The wrist of a robot arm nods in a fork and turns the tool. Its housing holds both gears and a greased mitre pair between them.

Datum: where the nod and tool axes cross; x forward, y along the nod axis, to the right as one faces forward.
- Fork: cheeks at y = ±35, web 83 mm behind; nods 135° either way.
- Nod gear: 90 mm across, bears at y = −16; eight M3 on an 84 mm circle. Its shaft's end bearing is 9 mm outside.
- Pivot: 27 mm spigot and six M2.5 on a 33 mm circle, against y = 33.5.
- Tool gear: 62 mm across, bears at x = 50; six M3 on a 56 mm circle, at 0°, ±45°, ±135° and 180° from upright.
- Bearing cartridge: 22 mm, x = 20.5 to 32, then 28 mm to x = 47, with a 44 × 2 mm flange and three M3 on an 18 mm radius: above, below, toward +y.
- Mitre pair: each gear 21.2 mm across, 6 to 20 mm from the datum, one toward +x and one toward +y.
- Tool flange: up to 61.4 mm across, turns in front of the tool gear; its face is at x = 80.
- Grease must be renewable from below.
- Peaks: 51 N m nodding, 23 N m turning.
- 800 a year.

Two gears at right angles fill nearly all the space between the cheeks. The housing is a short drum across, 67 mm wide, with a second drum forward. That leaves 1.5 mm to each cheek.

I cast it in sand in A356 with a core for the grease room, then bore every seat. Round the nod gear about 2 mm of wall remains, and round the tool gear 2.5 mm. These rings only centre the gears. The screws carry the torque into the floors behind: 51 / (8 × 0.042) = 152 N for each M3 of the nod gear, and 23 / (6 × 0.028) = 137 N for each of the tool gear.

The cartridge's bore and the tool gear's recess are cut from the front on one axis, so the mitre gear runs true to the gear that it drives. A pad underneath has a 5 mm grease way, a seat for an O-ring and four M3 threads. Pads over and under the front drum have M3 threads for a camera or cable tie.

The part in build123d (millimetres):

```python
"""Wrist housing. The origin and y are the brief's and z is up, but forward is -x here. J5 is the nod, J6 the turning of the tool."""

import functools
import math
from collections import namedtuple
from build123d import *

def polar(r, degrees, centre=(0, 0)):
    return centre[0] + r * math.cos(math.radians(degrees)), centre[1] + r * math.sin(math.radians(degrees))


def circle_of(count, diameter, start=0, centre=(0, 0)):
    return [polar(diameter / 2, start + 360 * k / count, centre) for k in range(count)]


def grid(xs, ys):
    return [(x, y) for x in xs for y in ys]


DRAFT = 0.02  # 1.15 degrees, outside
POCKET_DRAFT = 0.04  # 2.3 degrees, in pockets
STOCK = 2  # on faces that are machined
J2_CHEEK = 72
ARM_HALF = 70
J3_CHEEK = ARM_HALF
J5_CHEEK = 35
WRIST_R, WRIST_HALF, WRIST_BLOCK, DRUM_R, DRUM_END = 47, 33.5, (40, 15, 47), 33.5, 78
WRIST_PAD_HALF, WRIST_PAD_HOLES = 10, grid((-4, 4), (-39, 39))  # the pads over and under the drum, for a camera or a cable tie
Gear = namedtuple("Gear", "size ratio outside ring spline_d spline long cup ring_holes spline_holes m cord bore grams")
GEARS = {  # hat-type strain wave units with a cross roller bearing: the ring is on the flexspline's side
    1: Gear(40, 80, 170, 38, 135, 14, 56, 101, circle_of(12, 158, 15), circle_of(16, 122, 180)[1:], 6, 2, 46, 5400),
    2: Gear(32, 80, 142, 24, 110, 14, 42, 81, circle_of(12, 132, 15), circle_of(16, 100, 11.25), 5, 2, 20, 2950),
    3: Gear(25, 80, 110, 21, 85, 10, 34, 62, circle_of(12, 102, 15), circle_of(16, 77, 11.25), 4, 1.5, 14, 1310),
    4: Gear(20, 50, 90, 19, 70, 8, 29, 50, circle_of(12, 84, 15), circle_of(16, 62, 11.25), 3, 1, 21, 890),
    5: Gear(20, 80, 90, 12, 70, 6, 19, 50, circle_of(8, 84, 22.5), circle_of(12, 62, 15), 3, 0, 6, 520)}  # of the flat series
SPLINE_AT = {1: -199, 2: J2_CHEEK + 2.5, 3: J3_CHEEK + 3, 4: 101.5, 5: J5_CHEEK}  # each circular spline's face, along its joint
FLEX_AT = {j: SPLINE_AT[j] - g.long for j, g in GEARS.items()}
J6_CASE = 62
J6_AT = 50
J6_HOLES = [polar(28, a) for a in (45, 90, 135, 225, 270, 315)]  # none toward the recess of the J5 gear
BEARINGS = {"684": (4, 9, 4), "688": (8, 16, 5), "6900": (10, 22, 6), "6001": (12, 28, 8), "6002": (15, 32, 9), "6003": (17, 35, 10),
            "6806": (30, 42, 7), "6808": (40, 52, 7), "6810": (50, 65, 7), "6812": (60, 78, 10), "6816": (80, 100, 10)}  # sealed, with C3 clearance for their press fits
TIGHT = 0.01
SLIP = 0.03
WARM_FIT, TIGHTEST = 0.0005, 0.03  # of a steel ring's diameter, but no more than N7 gives: pressed so tight, it still holds when its aluminium seat is 40 to 50 K warmer


def corners(*points):
    """The circles (x, y, r) that round the corners (x, y, r) of a counter-clockwise polygon; r is negative in a hollow."""
    circles = []
    for before, (x, y, r), after in zip((points[-1], *points), points, (*points[1:], points[0])):
        u, v = (Vector(p[0] - x, p[1] - y).normalized() for p in (before, after))
        centre = Vector(x, y) + (u + v) * (r / u.cross(v).length)
        circles.append((centre.X, centre.Y, math.copysign(r, v.cross(u).Z)))
    return circles


def oblong(x0, x1, y0, y1, r):
    return corners((x0, y0, r), (x1, y0, r), (x1, y1, r), (x0, y1, r))


def outline_arcs(circles, grow=0.0, least=0.6):
    """The arcs (start, middle, end, centre, radius) of a band laid counter-clockwise round circles (x, y, r), grown by so much all round."""
    normals = [math.degrees(math.atan2(b[1] - a[1], b[0] - a[0]) - math.acos((a[2] - b[2]) / math.dist(a[:2], b[:2])))
               for a, b in zip(circles, (*circles[1:], circles[0]))]
    arcs = []
    for (x, y, r), enter, leave in zip(circles, (normals[-1], *normals), normals):
        sweep = (leave - enter) % 360 if r > 0 else -((enter - leave) % 360)
        size = math.copysign(max((r + grow) * math.copysign(1, r), least), r)
        centre = polar((r + grow - size) / math.cos(math.radians(sweep / 2)), enter + sweep / 2, (x, y)) if abs(size - r - grow) > 1e-9 else (x, y)
        arcs.append((*[polar(size, enter + sweep * f, centre) for f in (0, 0.5, 1)], centre, size or r))
    return arcs


def outline(circles, grow=0.0, least=0.6):
    """The face inside that band."""
    if len(circles) == 1:
        (x, y, r), = circles
        return Face(Wire.make_circle(r + grow, Plane((x, y, 0))))
    arcs, edges = outline_arcs(circles, grow, least), []
    for arc, following in zip(arcs, (*arcs[1:], arcs[0])):
        edges += [Edge.make_three_point_arc(*arc[:3]), Edge.make_line(arc[2], following[0])]
    return Face(Wire(edges))


def prism(circles, plane, *levels, edge=0):
    """An outline carried through levels (height, growth) over a plane; edge rounds the last level's rim."""
    solid = Solid.make_loft([plane.offset(z) * outline(circles, grow).outer_wire() for z, grow in levels], ruled=True)
    return solid.fillet(edge, solid.faces().sort_by(Axis(plane.origin, plane.z_dir * (levels[-1][0] - levels[0][0])))[-1].edges()) if edge else solid


def straight(circles, plane, z0, z1, grow=0.0):
    return Solid.extrude(plane.offset(z0) * outline(circles, grow), plane.z_dir * (z1 - z0))


def drafted(circles, plane, z0, z1, grow=0.0, draft=DRAFT, edge=0):
    """Widest at z0, and narrowing toward z1."""
    return prism(circles, plane, (z0, grow), (z1, grow - draft * abs(z1 - z0)), edge=edge)


def parted(circles, half, grow=0.0, edge=0, plane=Plane.XZ):
    """Widest at the parting plane, with draft to both sides; the outline holds half way out."""
    lean = DRAFT * half / 2
    solid = prism(circles, plane, (-half, grow - lean), (0, grow + lean), (half, grow - lean))
    ends = solid.faces().sort_by(Axis(plane.origin, plane.z_dir))
    return solid.fillet(edge, ends[0].edges() + ends[-1].edges()) if edge else solid


def turned(points, plane=Plane.XY):
    """A section (r, z) revolved about the plane's z."""
    section = Face(Wire.make_polygon([plane.from_local_coords((r, 0, z)) for r, z in points]))
    return Solid.revolve(section, 360, Axis(plane.origin, plane.z_dir))


def spun(circles, plane=Plane.XY):
    """A rounded section (r, z, corner) revolved about the plane's z; what lies past the axis is left out."""
    section = outline(circles) & Face.make_rect(2000, 2000, Plane((1000, 0, 0)))
    return Solid.revolve(plane * (Plane.XZ * section.faces()[0]), 360, Axis(plane.origin, plane.z_dir))


def rod(d, plane, z0, z1, at=(0, 0)):
    return Solid.make_cylinder(d / 2, abs(z1 - z0), Plane(plane.from_local_coords((*at, min(z0, z1))), plane.x_dir, plane.z_dir))


def brick(x0, x1, y0, y1, z0, z1, plane=Plane.XY):
    return Solid.make_box(abs(x1 - x0), abs(y1 - y0), abs(z1 - z0), Plane(plane.from_local_coords((min(x0, x1), min(y0, y1), min(z0, z1))), plane.x_dir, plane.z_dir))


def facing(side, lean=90, origin=(0, 0, 0)):
    """The middle plane seen from -y (side -1, the belts) or +y (side 1, the cables); its x leans so far from plumb toward the rear."""
    return Plane(origin, (math.sin(math.radians(lean)), 0, -math.cos(math.radians(lean))), (0, side, 0))


def shifted(plane, x=0, y=0, z=0, turn=0):
    """A plane moved along its own axes, and turned about its normal."""
    return Plane(plane.location * Pos(x, y, z) * Rot(0, 0, turn))


def flipped(plane):
    return Plane(plane.origin, plane.x_dir, -plane.z_dir)


FORWARD = Plane((0, 0, 0), (0, -1, 0), (-1, 0, 0))
DOWNWARD = flipped(Plane.XY)
Cut = namedtuple("Cut", "kind name plane at d depth more pitch", defaults=(None,))
PITCH = {2.5: 0.45, 3: 0.5, 4: 0.7, 5: 0.8, 6: 1.0, 8: 1.25, 10: 1.5, 12: 1.75}
LEAD_IN, BORING_HEAD = 0.5, 100
POINT = 0.5 / math.tan(math.radians(70))  # a 140 degree drill's point, for each mm of diameter


def face(name, plane, within=None, high=8, cutter=20):
    """The plane is milled flat: all over, or within an outline."""
    return Cut("face", name, plane, within, cutter, high, None)


def bore(name, plane, d, depth, at=(0, 0), fit=True):
    """A round seat with a flat floor. A fit is H7, and has a lead-in."""
    return Cut("bore", name, plane, [at], d, depth, fit)


def drilled(name, plane, at, d, depth):
    return Cut("drill", name, plane, at, d, depth, None)


def tapped(name, plane, at, m, depth, through=False, fine=None):
    pitch = fine or PITCH[m]
    return Cut("tap", name, plane, at, m, depth + (2 * pitch + 0.2) * through, depth, pitch)


def spotted(name, plane, at, d, high):
    """Round flats, cleared down to the plane."""
    return Cut("spot", name, plane, at, d, high, None)


def pilot(cut):
    """Diameter and full depth of the drill that goes before a tap or a reamer."""
    if cut.kind == "tap":
        return round((cut.d - cut.pitch) * 20) / 20, cut.depth + 1.5 * cut.pitch + 0.3
    return (cut.d - 0.2, cut.depth + 0.7) if cut.kind == "ream" else (cut.d, cut.depth)


def removed(cut):
    """The solids that a feature takes away."""
    r, depth = cut.d / 2, cut.depth
    if cut.kind == "face":
        return [straight(cut.at, cut.plane, 0, depth) if cut.at else brick(-700, 700, -700, 700, 0, depth, cut.plane)]
    if cut.kind == "journal":
        section = [(r, 0), (cut.more / 2, 0), (cut.more / 2, depth + 4), (r - LEAD_IN, depth + 4), (r - LEAD_IN, depth), (r, depth - LEAD_IN)]
    elif cut.kind == "lead-in":
        section = [(0, -2 * depth), (r - depth, -2 * depth), (r + depth, 0), (0, 0)]
    elif cut.kind in ("bore", "line bore"):
        section = [(0, -depth), (r, -depth), *([(r, -LEAD_IN), (r + LEAD_IN, 0)] if cut.more else [(r, 0)]), (0, 0)]
    elif cut.kind == "undercut":
        section = [(0, -depth - cut.more), (r, -depth - cut.more), (r, -depth), (0, -depth)]
    elif cut.kind == "spot":
        section = [(0, 0), (r, 0), (r, depth), (0, depth)]
    else:
        d, deep = pilot(cut)
        section = [(0, -deep - POINT * d), (d / 2, -deep), *([(d / 2, -depth), (r, -depth)] if d < cut.d else []), (r, 0.5), (0, 0.5)]
    tool = turned(section)
    return [tool.moved(cut.plane.location * Pos(x, y)) for x, y in cut.at]


def machine(cuts):
    """Cuts the part being built: faces and seats one by one, then each group of holes."""
    for cut in cuts:
        add(removed(cut), mode=Mode.SUBTRACT, clean=False)


@functools.cache
def wrist_skin():
    front, half, high = WRIST_BLOCK
    with BuildPart() as skin:
        add(prism([(0, 0, WRIST_R)], Plane.XZ, (-WRIST_HALF - STOCK, -0.2), (0, 0.5), (WRIST_HALF + STOCK, -0.2)))
        add(parted(oblong(-front, -11, -high - 1, 0, 2), half, edge=1))
        add(parted(oblong(-front, -3, 0, high - 1, 2), WRIST_PAD_HALF, edge=1))
        add(rod(2 * DRUM_R, FORWARD, 20, 100) & parted(oblong(-DRUM_END - STOCK, 0, -60, 60, 2), 40))
    return skin.part


BELT_SIDE, CABLE_SIDE = facing(-1), facing(1)


def seat_of(bearing, sliding=False):
    """Of a shaft's two bearings one may have to slide in its seat, so that heat and tolerances don't jam them."""
    outside = BEARINGS[bearing][1]
    return min(outside + SLIP / 2, BORING_HEAD) if sliding else outside - min(max(TIGHT, round(WARM_FIT * outside, 2)), TIGHTEST)


def cored(outer, *cores):
    with BuildPart() as casting:
        add(outer)
        for sand, _ in cores:
            add(sand, mode=Mode.SUBTRACT)
    return casting.part


def window(circles, plane, z0, z1):
    """A core that forms an opening, with its print; it narrows away from z0."""
    return drafted(circles, plane, z0, z1, draft=DRAFT * 1.2)


def upright_print(r, z0, z1, plane=Plane.XY):
    """A round core that lies in the parting; its ends are crowned for draft."""
    return rod(2 * r, plane, z0 - 5, z1 + 5) & parted(oblong(-r - 5, r + 5, z0, z1, 1), r + 2, plane=Plane(plane.origin, plane.z_dir.cross(Vector(0, -1, 0)), (0, -1, 0)))


TRUNNION_PILOT, TRUNNION_SCREWS, CARTRIDGE, CARTRIDGE_FLANGE = 27, circle_of(6, 33, 30), 28, (44, 2)
CARTRIDGE_SEAT, CARTRIDGE_SCREWS = J6_AT - 3, [polar(18, a) for a in (90, 180, 270)]  # its flange lies 1 under the circular spline; no screw goes toward the recess of the J5 gear
GREASE, GREASE_SCREWS = shifted(DOWNWARD, -26, 0, WRIST_BLOCK[2] - 1), grid((-7, 7), (-7, 7))


def wrist_outer():
    return wrist_skin() - drafted([(0, 0, GEARS[5].outside / 2 - STOCK)], BELT_SIDE, WRIST_HALF + STOCK + 1, FLEX_AT[5] + STOCK, draft=POCKET_DRAFT, edge=3)


@functools.cache
def wrist_cores():
    prints = [upright_print(J6_CASE / 2 - 3, J6_AT + STOCK + 1, DRUM_END + 25, FORWARD), window([(0, 0, 11)], CABLE_SIDE, 0, WRIST_HALF + 25)]
    with BuildPart() as core:
        add(rod(23, FORWARD, 8, J6_AT + 6))
        add(spun(corners((-9, -4, 1), (37, -4, 5), (37, 22, 5), (-9, 22, 1)), CABLE_SIDE) & brick(-9, 50, -50, 50, -50, 50))  # grease room
        add(prints)
    return [(core.part, prints)]


WRIST_CUTS = [
    face("trunnion face", CABLE_SIDE.offset(WRIST_HALF)), bore("trunnion pilot", CABLE_SIDE.offset(WRIST_HALF), TRUNNION_PILOT, WRIST_HALF - 7), tapped("trunnion screws", CABLE_SIDE.offset(WRIST_HALF), TRUNNION_SCREWS, 2.5, 6.5),
    face("gear side", BELT_SIDE.offset(WRIST_HALF)), bore("gear recess", BELT_SIDE.offset(WRIST_HALF), GEARS[5].outside, WRIST_HALF - FLEX_AT[5]), bore("bearing seat", BELT_SIDE.offset(FLEX_AT[5]), seat_of("684", sliding=True), 5),
    tapped("gear screws", BELT_SIDE.offset(FLEX_AT[5]), GEARS[5].ring_holes, 3, 8.8),
    face("drum end", FORWARD.offset(DRUM_END)), bore("gear recess", FORWARD.offset(DRUM_END), J6_CASE, DRUM_END - J6_AT), bore("cartridge flange", FORWARD.offset(J6_AT), CARTRIDGE_FLANGE[0] + 0.5, J6_AT - CARTRIDGE_SEAT, fit=False),
    bore("cartridge seat", FORWARD.offset(CARTRIDGE_SEAT), CARTRIDGE, CARTRIDGE_SEAT - 7.5), spotted("room for the mitre gear", FORWARD.offset(5.5), [(0, 0)], 19, 2),
    tapped("gear screws", FORWARD.offset(J6_AT), J6_HOLES, 3, 6.1), tapped("cartridge screws", FORWARD.offset(CARTRIDGE_SEAT), CARTRIDGE_SCREWS, 3, 6.8), tapped("pad holes", FORWARD.offset(WRIST_BLOCK[0] + 0.1), WRIST_PAD_HOLES, 3, 5),
    face("grease cover seat", GREASE, oblong(-19, 19, -20, 20, 4), 4, 8), spotted("O-ring seat", GREASE.offset(-0.8), [(0, 0)], 9, 1), drilled("grease way", GREASE, [(0, 0)], 5, 35), tapped("grease cover screws", GREASE, GREASE_SCREWS, 3, 5.2)]

with BuildPart() as wrist:
    add(cored(wrist_outer(), *wrist_cores()))
    machine(WRIST_CUTS)

result = wrist.part
```
